- Job: the sole of a short pedestal under one corner post of an unanchored gantry machine. It passes the post's load into four levelling feet.
- Above: a pedestal tube, 180 x 200 mm outside with 4 mm wall, stands centred on the plate and is welded to it.
- Below: four M20 levelling studs at x = ±105 and y = ±135 mm from the tube's axis (x along the 180 side). Each has a 30 mm wide lock nut under the plate and another on top.
- Load: 8 kN down at worst, when the machine brakes toward this corner. On an uneven floor the two feet on one side may carry all of it.
- Indoors, dusty, swept floor.
- 120 a year.

The feet stand outside the tube, so the plate works as a short cantilever. With 8 kN on two feet, 35 mm beyond the tube's wall, the moment is 280 Nm. A plate 270 mm wide and 15 mm thick has a section modulus of 270 x 15² / 6 = 10,100 mm³, which gives 28 MPa. That is low for S235, and the same thickness gives each M20 stud six full turns of thread.

The four holes are tapped, so a fitter can level the machine by turning the studs and then lock them with the nuts.

The outline is 270 x 330 mm, which leaves 30 mm from each stud's centre to the edges. The corners are rounded to 10 mm.

The blank is laser cut from plate, then drilled and tapped. There is nothing to mill: the feet take up any unevenness left by welding.

CAD program (build123d, mm):

```python
"""Foot plate."""

from collections import namedtuple
from build123d import *

DOWN = (0, 0, -1)
SIDES = (-1, 1)
PITCH = {4: 0.7, 5: 0.8, 6: 1, 8: 1.25, 9.7: 0.907, 10: 1.5, 12: 1.75, 16: 2, 20: 2.5, 30: 1.5}  # 9.7 is G1/8
CLEAR = {4: 4.5, 5: 5.5, 6: 6.6, 8: 9, 10: 11, 12: 13.5, 16: 17.5}
Holes = namedtuple("Holes", "points along d depth kind", defaults=["drill"])
FLANGE_W, FLANGE_D, FLANGE_T = 270, 330, 15
FOOT_DX, FOOT_DY = 105, 135


def grid(dx, dy, x=0, y=0):
    return [(x + i * dx / 2, y + j * dy / 2) for i in SIDES for j in SIDES]


def on_top(points, z):
    return [(x, y, z) for x, y in points]


def tap_drill(d):
    return round(d - PITCH[d] + 0.01, 1)


def ream_drill(d):
    return round(20 * (d - 0.2)) / 20


def drill_point(r, depth):
    return Solid.revolve(Face(Wire.make_polygon([(0, 0, 0), (r, 0, 0), (r, 0, -depth), (0, 0, -depth - 0.6 * r)])), 360, Axis.Z)


def drill(*patterns):
    """Cuts hole patterns into the part that is being built."""
    for holes in patterns:
        with Locations(*[Plane(p, z_dir=-Vector(holes.along)) for p in holes.points]):
            if holes.kind == "sink":
                CounterSinkHole(CLEAR[holes.d] / 2, 1.12 * holes.d, holes.depth, 90)
            else:
                Hole(holes.d / 2, holes.depth)
            if holes.kind == "blind tap":
                Hole(tap_drill(holes.d) / 2, holes.depth + 3 * PITCH[holes.d])
            elif "blind" in holes.kind:
                r, depth = (ream_drill(holes.d) / 2, holes.depth + 0.5) if "ream" in holes.kind else (holes.d / 2, holes.depth)
                add(drill_point(r, depth), mode=Mode.SUBTRACT)


def plate(w, d, t, r, *holes, window=None):
    """A rectangular plate on z = 0 with round corners, holes and a window."""
    with BuildPart() as part:
        with BuildSketch():
            RectangleRounded(w, d, r)
            if window:
                RectangleRounded(*window, 20, mode=Mode.SUBTRACT)
        extrude(amount=t)
        drill(*holes)
    return part.part


FOOT_POINTS = grid(2 * FOOT_DX, 2 * FOOT_DY)
FOOT_PLATE_HOLES = [Holes(on_top(FOOT_POINTS, FLANGE_T), DOWN, 20, FLANGE_T, "tap")]

result = plate(FLANGE_W, FLANGE_D, FLANGE_T, 10, *FOOT_PLATE_HOLES)
```
